In our flooded thruster motor this disc joins magnet ring, shaft and propeller. z runs downstream along the axis from the thruster's datum.

- Magnet ring: 33 mm bore, 35 mm outside, ends at z = -2.
- Shaft: 4.03 mm where the hub sits, with a 4.92 mm shoulder at z = -6.9. A clip on the shaft stands just above z = -1.
- Bush flange, 11 mm across with a 5 mm bore, faces the hub at z = -7. It takes 22 N of thrust at 4,200 rpm, wet.
- Propeller: seats at z = -1, in a 35.4 mm recess. Two M3 screws at radius 9.5, opposite each other; four 4 mm water holes at radius 11, 60 degrees either side of the screws' line.
- The fixed windings end at z = -8 and rely on water coming through.

Peak torque 0.28 N m. Six a year.

Everything on this disc must run true to the shaft, so bore, thrust face and ring seat are turned in one chucking. Aluminium 6061 is light on the rotor and takes M3 threads.

A 32.9 mm spigot enters the magnet ring with 0.05 mm all round for glue, and a 35 mm flange 1 mm thick stops it at z = -2. Torque goes from ring to hub to propeller. The two screws see 0.28/(2 x 0.0095) = 15 N each, and the shaft carries none of it.

The 4 mm bore is a press fit of 0.03 mm on the shaft. Under reversed thrust the clip keeps the hub from creeping off.

A 10 mm boss reaches to z = -6.9 and runs on the bush flange with 0.1 mm of play. Its ring of 59 mm² carries 22 N at 0.37 MPa. The disc itself stays 2.5 mm clear of the windings, and four 4 mm holes in line with the propeller's let the cooling water through.

The model, in CadQuery:

```python
"""Rotor hub."""

import math

import cadquery as cq

BEARING_Z = (-35, -8)
BUSH_T = 1
RING_OD = 35
RING_ID = 33
RING_Z = (-21, -2)
END_PLAY = 0.1
HUB_Z, HUB_BOSS_D, HUB_BORE = (-5.5, -1), 10, 4
HUB_SPIGOT_D = RING_ID - 0.1
SHOULDER_Z = BEARING_Z[1] + BUSH_T + END_PLAY
FLUSH_D, FLUSH_R = 4, 11  # water passes through propeller and hub to the windings
PROP_SCREW_R = 9.5

FLUSH_HOLES = [
    (FLUSH_R * math.cos(math.radians(a)), FLUSH_R * math.sin(math.radians(a)))
    for a in (60, 120, 240, 300)
]

hub = (
    cq.Workplane("XY", origin=(0, 0, HUB_Z[0]))
    .circle(HUB_SPIGOT_D / 2)
    .extrude(RING_Z[1] - HUB_Z[0])
    .faces("<Z")
    .edges()
    .chamfer(0.4)
    .faces(">Z")
    .workplane()
    .circle(RING_OD / 2)
    .extrude(HUB_Z[1] - RING_Z[1])
    .faces("<Z")
    .workplane()
    .circle(HUB_BOSS_D / 2)
    .extrude(HUB_Z[0] - SHOULDER_Z)
    .faces(">Z")
    .workplane()
    .hole(HUB_BORE)
    .pushPoints([(PROP_SCREW_R, 0), (-PROP_SCREW_R, 0)])
    .hole(3)
    .pushPoints(FLUSH_HOLES)
    .hole(FLUSH_D)
)

result = hub
```
